This link joins a paint robot's shoulder to its elbow and carries cables inside, in purge air. Datum: the shoulder axis in the joint plane; x toward the elbow, z away from both drives.

- Shoulder drive: face 340 mm, twelve M16 screws on 280, one at 0°, pilot 90, 10 mm dowel at −15°.
- Elbow drive, x = 1,400, same plane: face 180, nine M12 on 140, one at 0°, pilot 68, 10 mm dowel at −20°.
- Both neighbours stand 1 mm past the plane round their joints.
- Stop blocks at z = 4: three M10 between two 12 mm dowels, 21 apart on radius 205, middle at 131.5°; two M10 at x = 1,203 and 1,249, 10 mm dowel between.
- Hose plates at z = 140: four M6 on 56 × 206, centred at (402, −20) and (1,064, 20).
- Old grease leaves each drive through its joint face, 155 mm from the shoulder axis at −105° and 80 mm from the elbow axis at −100°; M8×1 plugs close both ways from inside the link.
- Inside: cable-tie brackets, each on two M6 24 apart, centred at (228, 38) and (1,296, 38); an M6 earth screw at (60, −42).
- Zero dots on the rim: round the shoulder at −54° and −124°, which meet the turret's mark at leans of 0 and +70°; round the elbow at 0°.
- Screws and cables reached from outside; covers made to suit.
- Peak loads: 7,800 N m at the shoulder, also sideways; 2,450 N m at the elbow.
- 600 a year.

Sideways bending calls for a closed box, and the cables want a hollow one. One cored sand casting in A356 gives both. The box is 131 mm deep with 10 mm walls; a plain section 300 mm wide sees about 21 MPa under 7,800 N m.

Hand access costs stiffness. There is an opening over each joint, with a thick land for its cover. At the shoulder a walled well surrounds the drive's screws and closes the hub to a box again; it runs out in two ribs toward x = 400. I estimate 57 MPa at the elbow opening, to be tested.

The joint plates are 30 and 24 mm thick, with faced pads for heavy washers. Both joint faces stand 4 mm proud, so the skin clears the turret by 3 mm. Sides draft 3° both ways from the parting. Joint faces, pilots, washer pads and cover lands are finished by grinding, because the piece is 1.79 m long and would not lie flat on our mills.

The part in FreeCAD (millimetres):

```python
"""Lower arm. Too long to lie flat on a mill: its joint faces, pilots, washer pads and cover lands are finished by grinding"""

import math

import FreeCAD as App
import Part
from FreeCAD import Vector

SHOULDER_Z = 900
ARM_LENGTH = 1400
ARM_SIDE = 236
LEAN = 21
SHOULDER_RANGE = (-120, 160)
PITCH = {6: 1, 10: 1.5}
TAP_DRILL = {6: 5, 10: 8.5}
CLEARANCE = {12: 13.5, 16: 17.5}
DRILL_POINT = 118
CAST_BLEND = 3
COVER_SCREW = 6
COVER_TAP = 13
REBATE_WIDTH = 8
REBATE_DEPTH = 4
GREASE_THREAD, GREASE_PLUG = (8, 1), 8  # DIN 906
WITNESS = (3, 0.5)  # a drilled dot; those on the two sides of a joint stand in line at its zero
WASHER_PAD = 2  # faced pads under the washers of a reducer's output screws


class LARGE:  # axes 1 and 2
    case_bolts, bolts_at = (410, 16), 16
    output_d, output_bolts, output_screw, output_washer = 340, (280, 12), (16, 60), (17, 40, 6)
    drain, link_plate, collar_d = (155, 105), 30, 90


class SMALL:  # axis 3
    output_d, output_bolts, output_screw, output_washer = 180, (140, 9), (12, 50), (13, 30, 6)
    drain, link_plate, collar_d = (80, 100), 24, 68


JOINT_PAD = 4
SEGMENT_BOLTS = (5, 9)
STOP_BLOCK, BLOCK_PITCH, BLOCK_SCREW, BLOCK_DOWEL = (30, 26), 21, (10, 30), (12, 32)
ELBOW_STOP_R = 174
ELBOW_BLOCK, ELBOW_BLOCK_PITCH, ELBOW_BLOCK_SCREW, ELBOW_BLOCK_GRIP, ELBOW_BLOCK_DOWEL = (70, 24), 23, (10, 50), 30, (10, 24)
SHOULDER_MOTOR_AT = 125
MARK_AT = 36
ARM_PARTING, ARM_FACE, ARM_LAND, ARM_WALL, ARM_DRAFT = 40, 135, 140, 10, 3
ARM_HUB_R, ARM_ROOT_HALF, ARM_TIP_R, ARM_BLEND = 244, 166, 143, 260
ARM_EDGES = (14, 22)  # inner side, outer side


class SHOULDER_COVER:
    r, half, end, blend = 229, 148, 314, 250
    screws = [(299, 80), (172, 155), (30, 214), (-113, 185), (-204, 74)]


class ELBOW_COVER:
    r, half, end = 124, 127, 1212
    screws = [(1224, 66), (1332, 114), (1448, 101), (1512, 0)]


COVER_CORNER, COVER_LAND, COVER_RIM, OPENING_CORNER = 30, 29, 20, 45
WELL_R, WELL_HALF, WELL_BLEND, WELL_RIBS_END = 172, 56, 60, 400  # a walled well round the shoulder's screws closes the hub to a box, and runs out in two ribs
CLAMP_PLATE_HOLES = (56, 206)
ARM_CLAMPS = [(402, -20), (1064, 20)]  # the plate's middle
ARM_TIES, ARM_EARTH_AT = (228, 1296), (60, -42)
ARM_DOTS = (0, 70)  # the leans at which a dot on the hub meets the zero mark


def pos(x, y, z=0):
    return App.Placement(Vector(x, y, z), App.Rotation())


def turn(axis, angle):
    return App.Placement(Vector(), App.Rotation(axis, angle))


def polar(r, angle):
    return r * math.cos(math.radians(angle)), r * math.sin(math.radians(angle))


def lift(z):
    return pos(0, 0, z)


def spin(angle):
    return turn(Vector(0, 0, 1), angle)


FLIP = turn(Vector(1, 0, 0), 180)
ON_X, ON_Y = turn(Vector(1, 1, 1), 120), turn(Vector(1, 0, 0), -90)  # z along +x, along +y
ARM = pos(0, -ARM_SIDE, SHOULDER_Z) * turn(Vector(1, 0, 0), 90) * spin(90 + LEAN)
SHOULDER = pos(0, -ARM_SIDE, SHOULDER_Z) * ON_Y * spin(SHOULDER_MOTOR_AT)


def moved(shape, place):
    return shape.transformed(place.toMatrix())


def bolt_circle(d, count, at, start=0):
    """Places of holes: each lies in a hole's mouth, with z pointing out of the metal."""
    return [at * spin(start + 360 * k / count) * pos(d / 2, 0) for k in range(count)]


def spots(points, at):
    return [at * pos(*point) for point in points]


def corners(size):
    return [(a * size[0] / 2, b * size[1] / 2) for a, b in ((-1, -1), (1, -1), (1, 1), (-1, 1))]


def both_sides(points):
    return [*points, *((x, -y) for x, y in reversed(points) if y)]


def drill(places, side, pointed=True):
    """The tools for a set of holes, from their outline of (radius, z)."""
    r, z = side[-1]
    point = r / math.tan(math.radians(DRILL_POINT / 2)) if pointed else 0
    outline = [(0, 1), *side, (0, z - point), (0, 1)]
    face = Part.Face(Part.makePolygon([Vector(x, 0, height) for x, height in outline]))
    tool = face.revolve(Vector(), Vector(0, 0, 1), 360)
    return [moved(tool, place) for place in places]


def tapped(size, depth, places, drilled=None):
    d, pitch = size if isinstance(size, tuple) else (size, PITCH[size])
    core = d - pitch if isinstance(size, tuple) else TAP_DRILL[d]
    drilled = drilled or depth + 3 * pitch
    return drill(places, [(d / 2, 1), (d / 2, -depth), (core / 2, -depth), (core / 2, -drilled)])


def tap_depth(screw, grip):
    """A pitch and a half past that screw's tip."""
    size, length = screw
    return math.ceil(length - grip + 1.5 * PITCH[size])


def clear(size, depth, places):
    r = CLEARANCE[size] / 2
    return drill(places, [(r, 1), (r, -depth - 1)], False)


def reamed(d, depth, places):
    return drill(places, [(d / 2, 1), (d / 2, -depth)])


def radial(d, z, angles, at):
    """Places of holes in a round face."""
    return [at * spin(angle) * pos(d / 2, 0, z) * ON_X for angle in angles]


def witness(places):
    d, depth = WITNESS
    return drill(places, [(d / 2, 1), (d / 2, -depth)])


def boss(d, height, places, draft=3):
    """Round cast bosses, d across at their places and wider toward their roots."""
    cone = Part.makeCone(d / 2 + height * math.tan(math.radians(draft)), d / 2, height, Vector(0, 0, -height))
    return [moved(cone, place) for place in places]


def output_places(j, at):
    return bolt_circle(*j.output_bolts, at)


def output_holes(j, at):
    return clear(j.output_screw[0], j.link_plate + WASHER_PAD, output_places(j, at))


def washer_seats(j, at):
    return [place * lift(-j.link_plate - WASHER_PAD) * FLIP for place in output_places(j, at)]


def washer_pads(j, at):
    return boss(j.output_washer[1] + 1, WASHER_PAD + 1, washer_seats(j, at))


def drain_hole(j, at):
    """Through a link's plate, plugged from inside."""
    place = at * pos(*polar(*j.drain)) * lift(-j.link_plate) * FLIP
    return tapped(GREASE_THREAD, GREASE_PLUG + 2, [place], j.link_plate + 1)


def output_dowel(j, at):
    return reamed(10, 14, bolt_circle(j.output_bolts[0], 1, at, 180 / j.output_bolts[1]))


SEGMENT_AT = LARGE.bolts_at + 180 * sum(SEGMENT_BOLTS) / LARGE.case_bolts[1]
BLOCK_AT = ARM.inverse() * SHOULDER * spin(180 + SEGMENT_AT + sum(SHOULDER_RANGE) / 2 - LEAN) * lift(-JOINT_PAD)  # on the arm; in the middle of the shoulder's range it stands opposite the fixed stop on the turret
BLOCK_R, BLOCK_GRIP = LARGE.case_bolts[0] / 2, STOP_BLOCK[1] - BLOCK_SCREW[0] - 0.5


def block_spots(at):
    """Three screws between two dowels, which take the blow."""
    return [at * spin(math.degrees(k * BLOCK_PITCH / BLOCK_R)) * pos(BLOCK_R, 0) for k in range(-2, 3)]


ELBOW_BLOCK_AT = pos(ARM_LENGTH - ELBOW_STOP_R, 0, JOINT_PAD) * FLIP
ELBOW_BLOCK_SPOTS = [(k * ELBOW_BLOCK_PITCH, 0) for k in (-1, 0, 1)]
ELBOW_BLOCK_TAP = tap_depth(ELBOW_BLOCK_SCREW, ELBOW_BLOCK_GRIP)
TIE_HOLES = [(-12, 14), (12, 14)]
ARM_JOINTS = [(LARGE, FLIP), (SMALL, pos(ARM_LENGTH, 0) * FLIP)]
CLAMP_PLATES = [pos(x, y, ARM_LAND) for x, y in ARM_CLAMPS]
PLATE_PLACES = [place for plate in CLAMP_PLATES for place in spots(corners(CLAMP_PLATE_HOLES), plate)]
ARM_TIE_FEET = [pos(x, 24, SMALL.link_plate) for x in ARM_TIES]
ARM_MARK_Z = JOINT_PAD + ARM_EDGES[0] + 4
ARM_MARK_DRAFT = (ARM_PARTING - ARM_MARK_Z) * math.tan(math.radians(ARM_DRAFT))
ARM_HOLES = dict(
    shoulder=output_holes(*ARM_JOINTS[0]),
    elbow=output_holes(*ARM_JOINTS[1]),
    shoulder_dowel=output_dowel(*ARM_JOINTS[0]),
    elbow_dowel=output_dowel(*ARM_JOINTS[1]),
    stop=tapped(BLOCK_SCREW[0], tap_depth(BLOCK_SCREW, BLOCK_GRIP), block_spots(BLOCK_AT)[1:-1]),
    stop_dowels=reamed(BLOCK_DOWEL[0], BLOCK_DOWEL[1] / 2, block_spots(BLOCK_AT)[::4]),
    elbow_stop=tapped(ELBOW_BLOCK_SCREW[0], ELBOW_BLOCK_TAP, spots(ELBOW_BLOCK_SPOTS[::2], ELBOW_BLOCK_AT)),
    elbow_stop_dowel=reamed(ELBOW_BLOCK_DOWEL[0], ELBOW_BLOCK_DOWEL[1] / 2, [ELBOW_BLOCK_AT]),
    shoulder_drain=drain_hole(*ARM_JOINTS[0]),
    elbow_drain=drain_hole(*ARM_JOINTS[1]),
    zero=witness([
        *radial(2 * (ARM_HUB_R - ARM_MARK_DRAFT), ARM_MARK_Z, [MARK_AT - 90 - lean for lean in ARM_DOTS], pos(0, 0)),
        *radial(2 * (ARM_TIP_R - ARM_MARK_DRAFT), ARM_MARK_Z, [0], pos(ARM_LENGTH, 0))]),
    earth=tapped(6, 11, [pos(*ARM_EARTH_AT, LARGE.link_plate)]),
    shoulder_cover=tapped(COVER_SCREW, COVER_TAP, spots(both_sides(SHOULDER_COVER.screws), lift(ARM_LAND))),
    elbow_cover=tapped(COVER_SCREW, COVER_TAP, spots(both_sides(ELBOW_COVER.screws), lift(ARM_LAND))),
    plates=tapped(6, 12, PLATE_PLACES),
    ties=tapped(6, 11, [place for foot in ARM_TIE_FEET for place in spots(TIE_HOLES, foot)]))


def opposite(p):
    return Vector(p.x, -p.y, 0)


def run(start, end, centre=None):
    """A straight edge, or the shorter arc round a centre."""
    if centre is None:
        return Part.LineSegment(start, end).toShape()
    way = (start - centre) + (end - centre)
    way.normalize()
    return Part.Arc(start, centre + way * (start - centre).Length, end).toShape()


def across(start, x=None):
    """An edge to the opposite point, straight or as an arc that crosses the x axis at x."""
    if x is None:
        return run(start, opposite(start))
    return Part.Arc(start, Vector(x, 0, 0), opposite(start)).toShape()


def symmetric(side, near=None, far=None):
    """A closed outline from the runs of its upper side and the crossings at its two ends."""
    edges = [run(*piece) for piece in side]
    edges.append(across(side[-1][1], far))
    for start, end, centre in reversed(side):
        edges.append(run(opposite(end), opposite(start), opposite(centre) if centre else None))
    edges.append(across(opposite(side[0][0]), near))
    return Part.Wire(edges)


def necked(r, half, blend, end, corner):
    """A circle with a blended neck that ends square, with rounded corners."""
    c = Vector(math.sqrt((r + blend) ** 2 - (half + blend) ** 2), half + blend, 0)
    root, bend = Vector(c.x, half, 0), Vector(end - corner, half, 0)
    return symmetric([
        (c * (r / (r + blend)), root, c),
        (root, bend, None),
        (bend, Vector(end, half - corner, 0), Vector(end - corner, half - corner, 0))], near=-r)


def arm_plan(inset=0):
    hub, root, tip, blend = ARM_HUB_R - inset, ARM_ROOT_HALF - inset, ARM_TIP_R - inset, ARM_BLEND + inset
    normal = Vector(*polar(1, math.degrees(math.acos((root - tip) / ARM_LENGTH))), 0)
    along = Vector(normal.y, -normal.x, 0)
    c = normal * (root + blend) + along * math.sqrt((hub + blend) ** 2 - (root + blend) ** 2)
    start, end = c - normal * blend, Vector(ARM_LENGTH, 0, 0) + normal * tip
    return symmetric([(c * (hub / (hub + blend)), start, c), (start, end, None)], near=-hub, far=ARM_LENGTH + tip)


def shoulder_cover_plan(inset=0, grow=0):
    c = SHOULDER_COVER
    by = inset - grow
    return necked(c.r - by, c.half - by, c.blend + by, c.end - by, max(COVER_CORNER - inset, 12) + grow)


def elbow_cover_plan(inset=0, grow=0, corner=12):
    c = ELBOW_COVER
    r, half = c.r - inset, c.half - inset
    length = ARM_LENGTH - c.end - inset
    angle = 180 - math.degrees(math.atan2(half, length) + math.acos(r / math.hypot(half, length)))
    normal = Vector(*polar(1, angle), 0)
    r, end, corner = r + grow, c.end + inset - grow, max(COVER_CORNER - inset, corner) + grow
    x = end + corner
    middle = Vector(x, (r - corner - normal.x * (x - ARM_LENGTH)) / normal.y, 0)
    bend = middle + normal * corner
    return symmetric([
        (Vector(end, middle.y, 0), bend, middle),
        (bend, Vector(ARM_LENGTH, 0, 0) + normal * r, None)], far=ARM_LENGTH + r)


def well_plan(end, wall=0):
    return necked(WELL_R + wall, WELL_HALF + wall, WELL_BLEND - wall, end, OPENING_CORNER)


def raised(plan, z, height):
    return Part.Face(plan).translated(Vector(0, 0, z)).extrude(Vector(0, 0, height))


def edges_at(shape, z):
    return [e for e in shape.Edges if abs(e.CenterOfMass.z - z) < 0.01]


def rebate(plan):
    """The room for a gasket, round an opening in a land."""
    return raised(plan(COVER_LAND, REBATE_WIDTH), ARM_LAND - REBATE_DEPTH, REBATE_DEPTH + 1)


def drafted(inset, low, high, edges):
    """A cast body that narrows both ways from its parting plan, with rounded edges below and above."""
    halves = []
    for z, radius in ((low, edges[0]), (high, edges[1])):
        taper = abs(z - ARM_PARTING) * math.tan(math.radians(ARM_DRAFT))
        half = Part.makeLoft([
            arm_plan(inset).translated(Vector(0, 0, ARM_PARTING)),
            arm_plan(inset + taper).translated(Vector(0, 0, z))], True, True)
        halves.append(half.makeFillet(radius, edges_at(half, z)))
    return halves[0].fuse(halves[1])


def well_wall():
    """Its ribs end in a half round, so that they fade into floor and face."""
    low, high, past = JOINT_PAD + ARM_WALL, ARM_FACE - ARM_WALL, WELL_RIBS_END + 2 * WELL_HALF
    wall = raised(well_plan(past, ARM_WALL), 0, ARM_FACE)
    well = raised(well_plan(past), LARGE.link_plate, ARM_FACE - LARGE.link_plate)
    wall = wall.cut(well.makeFillet(CAST_BLEND, edges_at(well, LARGE.link_plate)))
    wall = wall.cut(Part.makeBox(past, 2 * WELL_HALF, ARM_FACE, Vector(0, -WELL_HALF, 0)))
    wall = wall.cut(Part.makeBox(past, 2 * WELL_R, ARM_FACE + 2, Vector(WELL_RIBS_END, -WELL_R, -1)))
    wall = wall.cut(Part.makeCylinder((high - low + 2) / 2, 2 * WELL_R, Vector(WELL_RIBS_END, -WELL_R, (low + high) / 2), Vector(0, 1, 0)))
    return wall.removeSplitter()


def arm_skin():
    skin = drafted(0, JOINT_PAD, ARM_FACE, ARM_EDGES)
    for plan in (shoulder_cover_plan, elbow_cover_plan):
        skin = skin.fuse(Part.makeLoft([
            plan(-2).translated(Vector(0, 0, ARM_LAND - COVER_RIM + 2)),
            plan(-1).translated(Vector(0, 0, ARM_LAND))], True, True))
    for j, at in ARM_JOINTS:
        skin = skin.fuse(boss(j.output_d + 4, JOINT_PAD + 2, [at], 10))
    return skin.fuse(boss(16, 12, PLATE_PLACES)).removeSplitter()


def arm_room():
    floor = JOINT_PAD + ARM_WALL
    room = drafted(ARM_WALL, floor, ARM_FACE - ARM_WALL, (6, ARM_EDGES[1] - ARM_WALL))
    for j, at in ARM_JOINTS:
        room = room.cut(boss(j.output_d, j.link_plate - floor + 1, [at * FLIP * lift(j.link_plate)], 65))
        room = room.cut(washer_pads(j, at))
    room = room.cut(boss(56, 12, [foot * pos(0, TIE_HOLES[0][1]) for foot in ARM_TIE_FEET], 20))
    top = JOINT_PAD + BLOCK_SCREW[1] - BLOCK_GRIP + 14
    room = room.cut(boss(STOP_BLOCK[0] + 6, top - floor + 1, [place * FLIP for place in block_spots(BLOCK_AT * lift(JOINT_PAD - top))], 10))
    top = ELBOW_BLOCK_TAP + 3 * PITCH[ELBOW_BLOCK_SCREW[0]] + 6
    room = room.cut(boss(ELBOW_BLOCK[1] + 2, top - ARM_WALL + 1, spots(ELBOW_BLOCK_SPOTS, ELBOW_BLOCK_AT * FLIP * lift(top)), 10))
    room = room.cut(boss(12, 14, [place * lift(-21) * FLIP for place in PLATE_PLACES], 5))
    room = room.cut(well_wall()).removeSplitter()
    for plan, opening in (
            (shoulder_cover_plan, well_plan(SHOULDER_COVER.end - COVER_LAND)),
            (elbow_cover_plan, elbow_cover_plan(COVER_LAND, corner=OPENING_CORNER))):
        room = room.cut(raised(plan(-12), ARM_LAND - COVER_RIM, COVER_RIM))
        room = room.fuse(raised(opening, ARM_LAND - COVER_RIM - 2, COVER_RIM + 4)).removeSplitter()
        room = room.fuse(rebate(plan)).removeSplitter()
    return room


arm = arm_skin().cut(arm_room())
for j, at in ARM_JOINTS:
    arm = arm.cut(moved(Part.makeCylinder(j.collar_d / 2, j.link_plate + 2, Vector(0, 0, -j.link_plate - 1)), at))
for tools in ARM_HOLES.values():
    arm = arm.cut(tools)

result = arm.removeSplitter()
Part.show(result)
```
